The front casters of a robotic mower swivel on upright pins; design that pin. It joins the fork to two 608 bearings (bore 8 mm) in the chassis, and must turn with the fork.

Heights count upward from the underside of the fork's boss:
- fork, glass-filled nylon: bore 7.86 mm, from 0 to 14
- lower bearing: 14 to 21
- loose spacer: 21 to 25
- upper bearing: 25 to 32
- closed cap over it: from 36

The wheel, 40 mm in radius, has its axle 41 mm below the datum and 22 mm behind the pin's axis, and passes close under the pin. At worst it takes 265 N upward. The fork must not drop out when the mower is lifted. Wet grass and mud below. 80,000 a year.

The wheel's load acts 22 mm off the axis, so it bends the pin by 265 x 22 = 5.8 N m at the lower bearing. On a diameter of 7.94 mm that is about 119 MPa, which 304 stainless carries, and it won't rust in the mud.

That diameter slides into the bearings with 0.06 mm of play and presses into the fork by 0.08 mm, so the pin turns with the fork.

A head 13.5 mm across carries the fork when the mower is lifted. It is only 2.5 mm high and so clears the tyre by about 1.5 mm. At the top a 7 mm groove takes an E-clip, 0.1 mm above the upper bearing, where the pin is no longer bent. The end stops 1.1 mm under the cap.

At 80,000 a year I head it from wire and roll the groove, which wastes no bar.

The part in OpenSCAD (millimetres):

```openscad
// Caster spindle.

$fn = 96;

SPINDLE_Z = 81;
CASTER_BEARINGS = [95, 106];

// A headed pin with a groove for an E-clip, its underhead at z = 0.
module clevis(d, head, high, grip, groove, clip, tail) {
    rotate_extrude()
        polygon([
            [0, -high],
            [head / 2 - 0.4, -high],
            [head / 2, 0.4 - high],
            [head / 2, 0],
            [d / 2, 0],
            [d / 2, grip],
            [groove / 2, grip],
            [groove / 2, grip + clip + 0.05],
            [d / 2, grip + clip + 0.05],
            [d / 2, grip + tail - 0.5],
            [d / 2 - 0.5, grip + tail],
            [0, grip + tail]
        ]);
}

clevis(
    d = 7.94,
    head = 13.5,
    high = 2.5,
    grip = CASTER_BEARINGS[1] + 7.1 - SPINDLE_Z,
    groove = 7,
    clip = 0.9,
    tail = 2.8
);
```
